Four legs carry a parts feeder that weighs 263 kg when full, and on an uneven floor two of them, diagonally opposite, may take it all: the hopper overhangs one corner and draws the centre of mass about 90 mm that way, so the leg there may bear about 1,800 N. Measured from the leg's lower end, a foot plate bolts on at 0 and a deck at 500 mm, each with two M8 screws 40 mm apart that reach 20 to 22 mm into the leg; rails 80 mm high and 40 mm wide meet two adjoining sides, centred 40 mm up and on some legs also 270 mm up, and two legs take a 40 mm square stay centred 56 mm up. Rails must slide to their height before they are tightened, the site is a dry factory hall, and 400 legs are needed a year.

The load is small and the connections are many, so the joints choose the section. I use slotted 80 × 40 profile in 6063, sawn to 500 mm. Its metal area is about 1,450 mm², so 1,800 N makes only 1.2 MPa.

The slots run the full length on all four sides. A rail can therefore be set at any height and clamped, with no holes to drill in the leg. A welded steel tube would need a plate or a thread at each joint.

The profile's two cores lie 40 mm apart, which suits both the foot plate and the deck. They are 6.8 mm wide, the tapping size for M8, so they are tapped straight from the saw. The threads run 26 mm deep at both ends, 4 mm beyond the longest screw. Anodising finishes the surface.

CAD program (CadQuery, mm):

```python
"""Leg."""

import cadquery as cq

mouth, lip, wide, knee, floor, core = 8.2, 4.5, 20, 8, 12.25, 6.8  # slot I8: mouth, lip, width, knee, floor, core
GRID = 40
LEG_L = 500
CORE_TAP = 26
CORES = [(s * GRID / 2, 0) for s in (-1, 1)]
width, height = 2 * GRID, GRID

# The section of a slotted aluminium profile.
half = [(mouth / 2, 0), (mouth / 2, -lip), (wide / 2, -lip), (wide / 2, -knee), (wide / 2 - floor + knee, -floor)]
slot = cq.Workplane("XY").polyline([(-x, y) for x, y in half] + half[::-1]).close().extrude(LEG_L)

web = wide / 2 - 0.075 * GRID
quarter = [(floor, height / 2 - 0.35 * GRID), (web, height / 2 - 0.225 * GRID), (web, height / 2 - lip)]
upper = quarter + [(-x, y) for x, y in quarter[::-1]]
cavity = cq.Workplane("XY").polyline(upper + [(-x, -y) for x, y in upper]).close().extrude(LEG_L)

leg = (
    cq.Workplane("XY")
    .box(width, height, LEG_L, centered=(True, True, False))
    .edges("|Z")
    .fillet(GRID / 10)
)
for x, y, turn in (
    (-GRID / 2, height / 2, 0),
    (GRID / 2, height / 2, 0),
    (-width / 2, 0, 90),
    (-GRID / 2, -height / 2, 180),
    (GRID / 2, -height / 2, 180),
    (width / 2, 0, 270),
):
    leg = leg.cut(slot.rotate((0, 0, 0), (0, 0, 1), turn).translate((x, y, 0)))


def at_mouth(edge):
    """Whether an upright edge is an outer corner of a slot."""
    c = edge.Center()
    dx, dy = abs(c.x) - width / 2, abs(c.y) - height / 2
    return max(dx, dy) > -0.01 and min(dx, dy) < -GRID / 4


leg = leg.edges("|Z").filter(at_mouth).fillet(GRID / 50).cut(cavity)

leg = leg.faces(">Z").workplane(origin=(0, 0, LEG_L)).pushPoints(CORES).hole(core)
leg = leg.faces(">Z").workplane(origin=(0, 0, LEG_L)).pushPoints(CORES).hole(8, CORE_TAP)
leg = leg.faces("<Z").workplane(origin=(0, 0, 0)).pushPoints(CORES).hole(8, CORE_TAP)

result = leg
```
